Connects the lifting frame of a pallet truck to its levers. Datum: the lower pivot axis, with the forks down.

- Lifting frame: a steel plate whose front face lies 83 mm behind the axis.
- Pivots: two 25 mm pins, the second 400 mm straight above. Each has a vertical 5 mm cross hole at the middle of this part's thickness, for a spring pin 40 mm long.
- Ribs work in pairs, 77 mm apart inside, with the levers between them. Each pair passes through a wall slot 110 mm wide.
- Floor: 38 mm below the axis.
- Load: about 20 kN at the lower pin, mainly towards the plate; about 2 kN at the upper.
- Lift: 120 mm, 250,000 times.
- Yearly need: 800.

Two pivots exactly 400 mm apart belong in one piece, so the rib is a single laser-cut plate of S355 with both bores reamed to 25 mm. At 12 mm thickness a pair measures 101 mm over its outsides and passes the 110 mm slot.

The lower pin bears on 11 mm between the lead-ins: 20,000 / (25 × 11) = 73 MPa. Its force pushes the rib against the plate, so the weld is not pulled open.

The bosses reach 24 mm round each pin. The lower one stays 14 mm off the floor, and each is 48 mm high, enough for the whole spring pin. The 5 mm cross holes run right through, so the spring pins can be driven out again. Between the bosses the rib narrows to 53 mm, with rounded inner corners.

The model, in FreeCAD:

```python
"""Heel rib. X points back to the lifting frame and Y up. X = 0 is the wall's back face and Y = 0 the floor, so the lower pivot axis lies at (-55, 38)."""

import math
import FreeCAD as App
import Part
from FreeCAD import Vector


def sin(degrees):
    return math.sin(math.radians(degrees))


def cos(degrees):
    return math.cos(math.radians(degrees))


def polar(radius, angle, centre=(0, 0)):
    return (centre[0] + radius * cos(angle), centre[1] + radius * sin(angle))


LEAD_IN = 0.5
DOOR_T = 3
HEEL_FRONT = DOOR_T + 25  # least gap to the rear wall and its door: room for a finger to ISO 13854
LINK_UP = 400
HEEL_PIN = (-55, 38)
UPPER_HEEL_PIN = (HEEL_PIN[0], HEEL_PIN[1] + LINK_UP)
PIN_BORE = 25
LOCK_D = 5
LUG_T = 12
BOSS_R = 24


def outline(*corners):
    """A face through corners (x, y) or (x, y, radius)."""
    points = [Vector(corner[0], corner[1], 0) for corner in corners]
    bends = []
    for i, corner in enumerate(corners):
        point = points[i]
        if len(corner) == 2:
            bends.append((point, None, point))
            continue
        radius = corner[2]
        back = (points[i - 1] - point).normalize()
        ahead = (points[(i + 1) % len(points)] - point).normalize()
        half = back.getAngle(ahead) / 2
        setback = radius / math.tan(half)
        middle = point + (back + ahead).normalize() * (radius / math.sin(half) - radius)
        bends.append((point + back * setback, middle, point + ahead * setback))
    edges = []
    for i, (start, middle, end) in enumerate(bends):
        edges.append(Part.LineSegment(bends[i - 1][2], start).toShape())
        if middle is not None:
            edges.append(Part.Arc(start, middle, end).toShape())
    return Part.Face(Part.Wire(edges))


def bores(d, thickness, at=((0, 0),)):
    """Reamed holes through a plate, with a lead-in at both mouths."""
    tools = []
    for x, y in at:
        tools.append(Part.makeCylinder(d / 2, thickness, Vector(x, y, 0)))
        tools.append(Part.makeCone(d / 2 + LEAD_IN, d / 2, LEAD_IN, Vector(x, y, 0)))
        tools.append(Part.makeCone(d / 2, d / 2 + LEAD_IN, LEAD_IN, Vector(x, y, thickness - LEAD_IN)))
    return tools


def lock_holes(height, *locks):
    """Spring pin holes, each entering at its angle from the pivot pin, on the plate's edge."""
    tools = []
    for pin, edge, angle, depth in locks:
        start = Vector(*polar(edge + 3, angle, pin), height)
        tools.append(Part.makeCylinder(LOCK_D / 2, depth + 6, start, Vector(-cos(angle), -sin(angle), 0)))
    return tools


HEEL_LOCKS = [(HEEL_PIN, BOSS_R, -90, 2 * BOSS_R), (UPPER_HEEL_PIN, BOSS_R, 90, 2 * BOSS_R)]

(y, low), high, spine = HEEL_PIN, UPPER_HEEL_PIN[1], -25
rib = outline((HEEL_FRONT, low - BOSS_R), (HEEL_FRONT, high + BOSS_R), (y - BOSS_R, high + BOSS_R, 16), (y - BOSS_R, high - BOSS_R, 16), (spine, high - BOSS_R, 20),
              (spine, low + BOSS_R, 20), (y - BOSS_R, low + BOSS_R, 16), (y - BOSS_R, low - BOSS_R, 16)).extrude(Vector(0, 0, LUG_T))
for tool in bores(PIN_BORE, LUG_T, [HEEL_PIN, UPPER_HEEL_PIN]) + lock_holes(LUG_T / 2, *HEEL_LOCKS):
    rib = rib.cut(tool)

result = rib
Part.show(result)
```
